- Frame that carries a curved window from behind, in the cover of a robot's base.
- Datum: the robot's vertical axis and the floor.
- The cover's inside has a radius of 235.4 mm up to 182 mm above the floor, then curves inward.
- The window fills a trapezoid opening, 220 mm wide at 156 mm up and 184 mm wide at 177 mm up. Its back lies at a radius of 236 mm.
- Below is a flat shelf, its top at 153 mm.
- A depth camera looks out through the frame. Its nose, 56 mm wide, enters from behind; at the frame its underside is 158.2 mm up at the lowest. Its view is 100° wide and 70° high, tilted up 15°.
- The frame must take knocks on the window, and must not shine through it.
- 100 each year, with no money for a mould.

Window and cover lie at different depths, and the cover starts to curve away just above. A frame that fits both is awkward to mill and too rare to mould, so I print it in nylon powder. Black powder keeps it out of sight without paint.

It is a curved plate 240 mm wide and 4 mm thick, reaching from the shelf to 190 mm up, so that it bonds to the cover well past the opening above and at the ends. Inside the opening it rises by 0.6 mm to a seat for the window. Every bonded face has 0.2 mm for adhesive.

The camera looks through a window of 120 × 17.5 mm, centred 166 mm up. Its lower edge passes about 0.9 mm under the camera's nose. Only narrow strips hold the visor above and below, so most of the bond lies at the two ends, where the seat is over 30 mm wide.

The part in OpenSCAD (millimetres):

```openscad
// Visor ledge. Bonded behind the opening, on the flat shelf below it; the visor is bonded on its raised seat

$fn = 96;
BELL_FN = 480;  // facets of the large round walls

SKIN = 3.6;  // wall of the formed shells
GLUE = 0.2;  // bond line
BELL_R = 239;
BELL_FOOT = 83;
BELL_KNEE = 182;
WAIST_Z = 378;
SLOT_FOOT = 124;
SLOT_H = 26;
LINER_T = 3;
VISOR_FOOT = 156;
VISOR_H = 21;
VISOR_W = 220;
VISOR_TOP_W = 184;
VISOR_T = 3;
VISOR_CORNER = 3.2;
// the frame behind the visor, and its window: width, height, corner and middle
LEDGE_W = 240;
LEDGE_T = 4;
LEDGE_TOP = 190;
LEDGE_WINDOW = [120, 17.5, 3, 166];

// The start of the bell's shoulder: height above the knee, and how far the radius has drawn in
SHOULDER = [[0, 0], [2, 0.008], [4, 0.032], [6, 0.071], [8, 0.125], [10, 0.192]];

foot = SLOT_FOOT + SLOT_H + LINER_T + GLUE;

// Extrudes a front view, drawn in x and z, forward from y = -60.
module forward() {
    translate([0, -60, 0])
        rotate([90, 0, 0])
            linear_extrude(height = BELL_R)
                children();
}

module rounded(r) {
    offset(r = r) offset(delta = -r) children();
}

module bell_body(inset) {
    r = BELL_R - inset;
    rotate_extrude($fn = BELL_FN)
        polygon(concat(
            [[0, BELL_FOOT], [r, BELL_FOOT]],
            [for (p = SHOULDER) [r - p[1], BELL_KNEE + p[0]]],
            [[0, BELL_KNEE + SHOULDER[len(SHOULDER) - 1][0]]]
        ));
}

// The depth camera's window as seen from the front, less a gap all round.
module visor_opening(gap = 0) {
    low = VISOR_FOOT + gap;
    high = VISOR_FOOT + VISOR_H - gap;
    slope = (VISOR_W - VISOR_TOP_W) / 2 / VISOR_H;
    side = VISOR_W / 2 - gap * sqrt(1 + slope * slope);
    low_x = side - slope * (low - VISOR_FOOT);
    high_x = side - slope * (high - VISOR_FOOT);
    rounded(VISOR_CORNER - gap)
        polygon([[low_x, low], [high_x, high], [-high_x, high], [-low_x, low]]);
}

module panel(width, height, corner, z) {
    translate([0, z])
        rounded(corner)
            square([width, height], center = true);
}

module ledge() {
    difference() {
        intersection() {
            union() {
                intersection() {
                    forward() panel(LEDGE_W, LEDGE_TOP - foot, 2, (LEDGE_TOP + foot) / 2);
                    bell_body(SKIN + GLUE);
                }
                forward() visor_opening(2 * GLUE);
            }
            cylinder(r = BELL_R - VISOR_T - GLUE, h = WAIST_Z, $fn = BELL_FN);
        }
        cylinder(r = BELL_R - SKIN - GLUE - LEDGE_T, h = WAIST_Z, $fn = BELL_FN);
        forward() panel(LEDGE_WINDOW[0], LEDGE_WINDOW[1], LEDGE_WINDOW[2], LEDGE_WINDOW[3]);
    }
}

ledge();
```
